Each automaton has two lift cranks, and each needs a pin that joins a connecting rod to its wheel: 60 pins a year.

Take the wheel's inner face as zero. The wheel is 6 mm thick, with a 6.2 mm hole for the pin, which is fixed there. The rod turns on the pin outside the wheel; its eye is 6.6 mm long with a 6.3 mm bore, and needs 0.4 mm free at each end. A ring 2 mm thick with a 4.2 mm hole is glued on last to keep the rod on. Behind the wheel there is at least 8 mm to the fixed frame.

The rod can push with 20 N, square to the pin, if the handle is forced at mid-stroke. The machine runs indoors at ten turns a minute.

The rod's eye decides the length. A 6 mm round pin runs 13.4 mm to its shoulder: 6 mm of wheel, 6.6 mm of eye and two gaps of 0.4 mm. The ring seats against that shoulder on a spigot 4 mm across and 2 mm long, so the end play doesn't depend on how hard it is pressed on.

At the other end, a head 10 mm across and 2 mm thick stops the pin against the wheel and leaves at least 6 mm to the frame.

The pin is printed in PLA, standing on its head, so the journal comes out round. Bending then pulls the layers apart, so the stress must stay low: 20 N × 3.7 mm = 74 N mm on 21 mm³ gives 3.5 MPa. Small chamfers on the head's and spigot's ends ease assembly.

The part in CadQuery (millimetres):

```python
"""Crank pin."""

import cadquery as cq

GAP = 0.4  # end play between pieces that move
LEAD = 0.4  # lead-in chamfer of bores and pins
ROD_CLEAR = 2  # between a rod and the teeth that it sweeps over
SMALL_PIN_D = 6
HEAD_RIM, HEAD_H = 2, 2  # the head that stops a pin
SPIGOT_D, SPIGOT_L = 4, 2  # a pin's cap is glued on this, against a shoulder that sets the end play
GEAR_T = 6
PLATE_T = 5

d = SMALL_PIN_D
length = GEAR_T + ROD_CLEAR + PLATE_T + GAP

result = (
    cq.Workplane("XY")
    .circle(d / 2)
    .extrude(length)
    .faces(">Z")
    .workplane()
    .circle(SPIGOT_D / 2)
    .extrude(SPIGOT_L)
    .faces("<Z")
    .workplane()
    .circle(d / 2 + HEAD_RIM)
    .extrude(HEAD_H)
    .faces("<Z or >Z")
    .edges()
    .chamfer(LEAD)
)
```
